I'm after a lens that turns the light of one 1 W LED into a narrow beam, 25 degrees or less. Three go in each lamp, so we need 150,000 a year.

Zero is the face of the LED's board, with the LED on the lens's axis. A holder surrounds the lens: its inside narrows in a curve of 30 mm radius from 16.2 mm across at height 6.8 to 7 mm at the board. Its top edge, 18.6 mm across outside, is the lens's seat. A cover plate presses down from height 8 to 9.5 and has a 17 mm hole for the lens's front, which should not stand above the plate. The next lens is 20.8 mm away, centre to centre.

The lens must not touch the board or the LED. Expect 65 °C around it, in dry air.

A plain lens in front of the LED would miss the light that leaves sideways. This one catches it by total internal reflection in its flank, which curves from 7 mm across at the foot to 16 mm at the flange, on a 30 mm radius.

The LED shines into a well about 5.5 mm across and 4 mm deep. The well's roof bulges 1.3 mm toward the LED and gathers the central rays. The foot ends 0.3 mm above the board.

A flange, 18.6 mm across and 1.2 mm thick, fills the gap between holder and plate, so the lens is clamped without touching its optical flank. The front is 16.8 mm across and ends 0.2 mm below the plate's face.

I mould it in clear polycarbonate, which stands the heat. A 3 mm deep well in the front thins the middle to 3.3 mm, so it cools sooner and sinks less. The gate is on the flange, out of the light. The beam angle must be measured on samples.

The model, in OpenSCAD:

```openscad
// Collimator. Z = 0 is the cover plate's outer face, 9.5 mm above the face of the LED's board; z points out of the lamp.

$fn = 96;

PLAY = 0.2;
PLATE_T = 1.5;
LENS_HOLE = 17;
LENS_FRONT = -0.2;
LENS_WELL = 5.4;
WELL_DEPTH = 3;
// for a spot beam
LENS_CONE = 16;
LENS_FOOT = 7;
LENS_CURVE = 30;
LED_ROOM = 4;
LENS_BULGE = 1.3;
LENS_FLANGE = 18.6;
LENS_SEAT = -2.7;
LENS_LEAD = 0.3;
FOCUS = 0.3;  // the lens's foot stands FOCUS above the board
LED_Z = -9.5;

well = LENS_WELL / 2;
flange = LENS_FLANGE / 2;
face = (LENS_HOLE - PLAY) / 2;
foot = LED_Z + FOCUS;
roof = foot + LED_ROOM;
bulge_radius = (well^2 + LENS_BULGE^2) / (2 * LENS_BULGE);  // level where it meets the axis

// Points between a and b on the clockwise arc of radius r, without its ends
function arc(a, b, r, steps = 24) =
    let (
        d = b - a,
        half = norm(d) / 2,
        centre = (a + b) / 2 + [d.y, -d.x] / norm(d) * sqrt(r^2 - half^2),
        start = atan2(a.y - centre.y, a.x - centre.x),
        sweep = 2 * asin(half / r)
    )
    [for (i = [1 : steps - 1])
        let (t = start - sweep * i / steps)
        centre + r * [cos(t), sin(t)]];

module lens() {
    rotate_extrude()
        polygon(concat(
            [
                [0, roof - LENS_BULGE],
                [0, LENS_FRONT - WELL_DEPTH],
                [well - 0.1, LENS_FRONT - WELL_DEPTH],
                [well, LENS_FRONT],
                [face - LENS_LEAD, LENS_FRONT],
                [face, LENS_FRONT - LENS_LEAD],
                [face, -PLATE_T],
                [flange, -PLATE_T],
                [flange, LENS_SEAT],
                [LENS_CONE / 2, LENS_SEAT]
            ],
            arc([LENS_CONE / 2, LENS_SEAT], [LENS_FOOT / 2, foot], LENS_CURVE),
            [
                [LENS_FOOT / 2, foot],
                [well + 0.1, foot],
                [well, roof]
            ],
            arc([well, roof], [0, roof - LENS_BULGE], bulge_radius)
        ));
}

lens();
```
